A turning screw would cut and drag the strands of a wire, so in this circuit breaker terminal a separate part passes the screw's force, about 2,000 N, to copper wires of 1 to 25 mm². Taking the end face of the M5 screw as datum, a 2.5 mm spigot stands out from its centre and is spread after assembly to hold the part, while the copper tongue that backs the wire lies 9.1 mm away when the terminal is open; the thickest wire measures 6.6 mm. The part travels inside a steel cage 10.6 mm wide between its walls, in a case pocket 8.9 mm high along the wire, and must not turn with the screw. Yearly need is 1.6 million, for indoor use at -5 to 40 °C.

A flat plate 10 × 8.2 mm almost fills the cage. It can turn only about 5 degrees before its edges meet the cage walls, so the screw turns and the pad just advances. The 8.2 mm side lies along the wire, for as long a grip as the pocket allows with some play.

The plate is 1.5 mm thick, which leaves 9.1 - 1.5 = 7.6 mm for a 6.6 mm wire. The 2.7 mm hole lets the spigot turn freely. On the wire's side it is countersunk 0.8 mm deep to 4.3 mm, so the spread spigot can pull the pad back and still lie below the surface. About 2 mm of flat remains at each end of the countersink to press on the wire.

A thin wire bears only on those two flats, so the plate is bent across its hole. That is why it is C45 and not mild steel; its bending under full torque is to be tested. The pad is pierced, countersunk and blanked from strip, then zinc plated.

The part in FreeCAD (millimetres):

```python
"""Pressure pad. It fills the cage, which keeps it from turning with the screw. The wire's side is z = 0."""

import FreeCAD as App
import Part
from FreeCAD import Vector

PAD = (10, 8.2)
PAD_T = 1.5
PAD_HOLE = 2.7
PAD_SINK = 0.8

pad = Part.makeBox(PAD[0], PAD[1], PAD_T, Vector(-PAD[0] / 2, -PAD[1] / 2, 0))
corners = [e for e in pad.Edges if abs(e.CenterOfMass.z - PAD_T / 2) < 0.01]
pad = pad.makeFillet(PAD_T / 2, corners)
pad = pad.cut(Part.makeCylinder(PAD_HOLE / 2, PAD_T))
pad = pad.cut(Part.makeCone(PAD_HOLE / 2 + PAD_SINK, PAD_HOLE / 2, PAD_SINK))

result = pad
Part.show(result)
```
